At the root of each elevator, one rib must hold the hinge's inner bush and the servo that moves the surface.

Datum: the hinge axis, on the tailplane's chord line. The section is symmetric, 58 mm thick, with its nose 388 ahead and its tail 98 behind. Skins 0.6 thick are glued to the rib. Two spars pass through, turned 2 degrees from the chord: a bar 6 wide and 39.6 high centred 205 ahead, and a box 30 wide and 25 high centred 61 ahead.

The bush is 7 mm outside. The servo's 12 mm shaft stands 122 ahead, and its M4 threads are 18 and 38 further forward. The servo must drop out downward with its arm still on.

Peak servo torque is 16 N m. Twelve a year, partly exposed to weather.

One plate can fix the distance between hinge and servo, so nothing needs adjusting. I laser-cut it from 6 mm 6061 and paint its faces. The edges that are glued are only etched and primed, and the bush's bore stays bare. The bush's bore is reamed and the servo's holes are drilled in a jig, because those place the hinge and the servo.

The servo's torque acts on two screws 20 mm apart: 16 / 0.02 = 800 N each. On 6 mm of plate that is 33 MPa under an M4 screw. In the usual 4.5 mm holes, though, friction would have to hold the servo. An M4 screw of class 8.8 clamps with about 4 kN, and 0.15 x 4000 = 600 N is 200 N short. At peak torque the servo could slip and turn 0.5 / 20 rad = 1.4 degrees each way, and the elevator with it. So the two holes are 4.1 mm, which leaves 0.1 / 20 rad = 0.3 degree.

A 13 mm slot runs from the servo's shaft down through the lower edge. With its cover and pushrod off and the two screws drawn, the servo drops out with its arm on.

The spars pass through closed windows. The bar's is 0.2 mm larger than the bar, for glue. That would be too tight for the box: it is an extrusion, and can come 0.3 mm over size, 0.1 mm more than such a window takes. So the box's window is 31 x 26 mm, with the added 0.8 mm behind and above. The box beds on the front and lower edges, and epoxy paste fills the rest. The rim lies 0.7 mm under the surface, and the plate runs on 70 mm behind the hinge, beside the elevator's root. Ahead of the front spar, three round holes save weight.

The part in CadQuery (millimetres):

```python
"""Elevator servo rib, with the holes for its bush and its servo.
x runs forward, y up and z along the hinge; the hinge axis stands at x = -4912, y = 0."""

import math
import cadquery as cq

BOND, SLIP = 0.1, 0.2  # glue line; a window is this much larger than what is bonded in it
BUTT = 0.2  # each of two skins stops this short of their joint
PLAY = 1  # a window for an extruded spar is this much larger: the spar beds on its front and lower edges, and epoxy paste fills the rest
FRAMES = {"stub": (4700, 4), "tail": (4866, 3)}
SKIN = 0.6
TUBE = (30, 25)  # box of the tail spar
HINGE_RIB_T = 6
TAIL_Z, TAIL_TE, TAIL_SETTING = -172, 5010, -2
TIP_CHORD, TIP_THICK = 275, 34
ELEVATOR_ROOT, ELEVATOR_TIP = 245, 1082
TAILPLANE = [(20, 4290, TAIL_TE, 80), (90, 4405, TAIL_TE, 70), (160, 4487, TAIL_TE, 62), (ELEVATOR_ROOT, 4526, TAIL_TE, 58), (400, 4566, TAIL_TE, 54),
             (750, 4653, TAIL_TE, 43), (ELEVATOR_TIP, TAIL_TE - TIP_CHORD, TAIL_TE, TIP_THICK)]
TAILPLANE_RIBS = (130, 660)
FRONT_SPAR_T, FRONT_SPAR_ROOT, FRONT_SPAR_TIP = 6, 44, 22  # tapered bars at the centres of lift
FLAP_CHORD = 98
BUSH_D = 7
PUSHROD = 122
SERVO_SCREWS = (18, 38)
SERVO_SLOT = 13
SERVO_HOLE = 4.1  # close round the M4 screws, because friction alone can't hold the servo at peak torque


def steps(a, b, count=48):
    return [a + (b - a) * k / count for k in range(count + 1)]


def fair(rows, at):
    """The row at `at`, on smooth curves through the rows."""
    xs = [r[0] for r in rows]
    rates = [[(v - u) / (b[0] - a[0]) for u, v in zip(a, b)] for a, b in zip(rows, rows[1:])]
    inner = [[(p * (c - b) + q * (b - a)) / (c - a) for p, q in zip(rates[i], rates[i + 1])] for i, (a, b, c) in enumerate(zip(xs, xs[1:], xs[2:]))]
    first, last = ([(3 * r - s) / 2 for r, s in zip(rates[i], (inner or rates)[i])] for i in (0, -1))
    slopes = [first, *inner, last]
    k = min(max(sum(x <= at for x in xs) - 1, 0), len(rows) - 2)
    h = xs[k + 1] - xs[k]
    t = (at - xs[k]) / h
    return [(1 + 2 * t) * (1 - t) ** 2 * a + t * (1 - t) ** 2 * h * p + t * t * (3 - 2 * t) * b + t * t * (t - 1) * h * q
            for a, b, p, q in zip(rows[k], rows[k + 1], slopes[k], slopes[k + 1])]


def naca(v):
    """Half thickness of a four-digit section of thickness 1, at v * v of its chord."""
    c = v * v
    return 5 * (0.2969 * abs(v) - 0.126 * c - 0.3516 * c**2 + 0.2843 * c**3 - 0.1036 * c**4)


def tailplane_point(x, v):
    """The surface at span x; v runs from the trailing edge below (-1) over the nose (0) to the trailing edge above (1)."""
    _, lead, trail, thick = fair(TAILPLANE, x)
    c = v * v
    return cq.Vector(x, -lead - (trail - lead) * c, math.copysign(thick * naca(v) + c * (SKIN + BUTT), v))


def chord_at(surface, x, s):
    """The v of the upper surface at station s."""
    lead, trail = -surface(x, 0).y, -surface(x, 1).y
    return math.sqrt((s - lead) / (trail - lead))


def under(surface, u, v, depth, plate=0.0):
    """The point of section u that lies `depth` under the surface; a square-edged plate of that thickness about u stays as deep at both faces."""
    along, around = surface(u + 0.5, v) - surface(u - 0.5, v), surface(u, v + 1e-4) - surface(u, v - 1e-4)
    axis = cq.Vector(1, 0, 0)
    inward, normal = axis.cross(around).normalized(), along.cross(around).normalized()
    return surface(u, v) + inward * ((depth + abs(normal.dot(axis)) * plate / 2) / abs(inward.dot(normal)))


def window(u, v, width, height):
    """The corners of a rectangle about (u, v)."""
    return [(u - width / 2, v - height / 2), (u + width / 2, v - height / 2), (u + width / 2, v + height / 2), (u - width / 2, v + height / 2)]


def spar_window(y, z, width, height):
    """The corners of the window for an extruded box about (y, z)."""
    shift = (PLAY - SLIP) / 2
    return window(y - shift, z + shift, width + PLAY, height + PLAY)


TAIL_SPAR_STATION = FRAMES["tail"][0] - BOND - TUBE[0] / 2
TAILPLANE_PLACE = cq.Location((0, -TAIL_TE, TAIL_Z), (1, 0, 0), TAIL_SETTING) * cq.Location((0, TAIL_TE, 0))
TAIL_SPAR_Z = (TAILPLANE_PLACE * cq.Location((0, -TAIL_SPAR_STATION, 0))).toTuple()[0][2]
FRONT_SPAR_FROM = sum(FRAMES["stub"]) + BOND
FRONT_SPAR_Z = (TAILPLANE_PLACE * cq.Location((0, -FRONT_SPAR_FROM - FRONT_SPAR_T / 2, 0))).toTuple()[0][2]


def in_tailplane(outline):
    """The corners of an upright window, in the tailplane's coordinates."""
    return [(TAILPLANE_PLACE.inverse * cq.Location((0, y, z))).toTuple()[0][1:] for y, z in outline]


def rib_edges(surface, x, thickness, aft, blunt):
    """The (y, z) points below and above of a rib that starts at span x and runs forward from station aft to its blunt nose at that v."""
    middle = x + thickness / 2
    v = chord_at(surface, middle, aft)
    curves = [[under(surface, middle, w, SKIN + BOND, thickness) for w in run] for run in (steps(-v, -blunt, 24), steps(blunt, v, 24))]
    return [[(p.y, p.z) for p in points] for points in curves]


def lightening(surface, x, start, end, land=11):
    """Round holes (y, z, diameter) down a rib's middle line between two stations."""
    holes = []
    while start < end - 16:
        for d in range(70, 14, -2):
            if start + d > end:
                continue
            v = chord_at(surface, x, start + d / 2)
            top, bottom = surface(x, v).z, surface(x, -v).z
            if d <= top - bottom - 2 * land:
                holes.append((-start - d / 2, (top + bottom) / 2, d))
                start += d
                break
        start += 12
    return holes


def front_spar_window(x):
    """In a rib that starts at span x; the taper stops the rib there."""
    taper, end = TAILPLANE_RIBS[0], TAILPLANE_RIBS[1] + 10
    depth = FRONT_SPAR_ROOT + (FRONT_SPAR_TIP - FRONT_SPAR_ROOT) * max(x - taper, 0) / (end - taper)
    return in_tailplane(window(-FRONT_SPAR_FROM - FRONT_SPAR_T / 2, FRONT_SPAR_Z, FRONT_SPAR_T + SLIP, depth + SLIP))


hinge = FLAP_CHORD - TAIL_TE
x = ELEVATOR_ROOT - HINGE_RIB_T
# the bush, the servo's screws and the lightening holes
holes = [(hinge, 0, BUSH_D), *((hinge + PUSHROD + along, 0, SERVO_HOLE) for along in SERVO_SCREWS)]
holes += lightening(tailplane_point, x, -tailplane_point(x, 0.3).y + 12, FRONT_SPAR_FROM - 12, 10)
windows = [in_tailplane(spar_window(-TAIL_SPAR_STATION, TAIL_SPAR_Z, *TUBE)), front_spar_window(x)]

below, above = rib_edges(tailplane_point, x, HINGE_RIB_T, -hinge + FLAP_CHORD - 28, 0.3)
result = (
    cq.Workplane("XY")
    .spline(below, parameters=list(range(len(below))))
    .lineTo(*above[0])
    .spline(above, parameters=list(range(len(above))))
    .close()
    .extrude(HINGE_RIB_T)
)

for outline in windows:
    result = result.cut(cq.Workplane("XY").polyline(outline).close().extrude(HINGE_RIB_T))

# The rib is open under the servo's shaft, so that the servo drops out with its arm once two screws are drawn.
result = result.cut(cq.Workplane("XY").center(hinge + PUSHROD, -50).slot2D(100 + SERVO_SLOT, SERVO_SLOT, 90).extrude(HINGE_RIB_T))

for u, v, d in holes:
    result = result.cut(cq.Workplane("XY").center(u, v).circle(d / 2).extrude(HINGE_RIB_T))
```
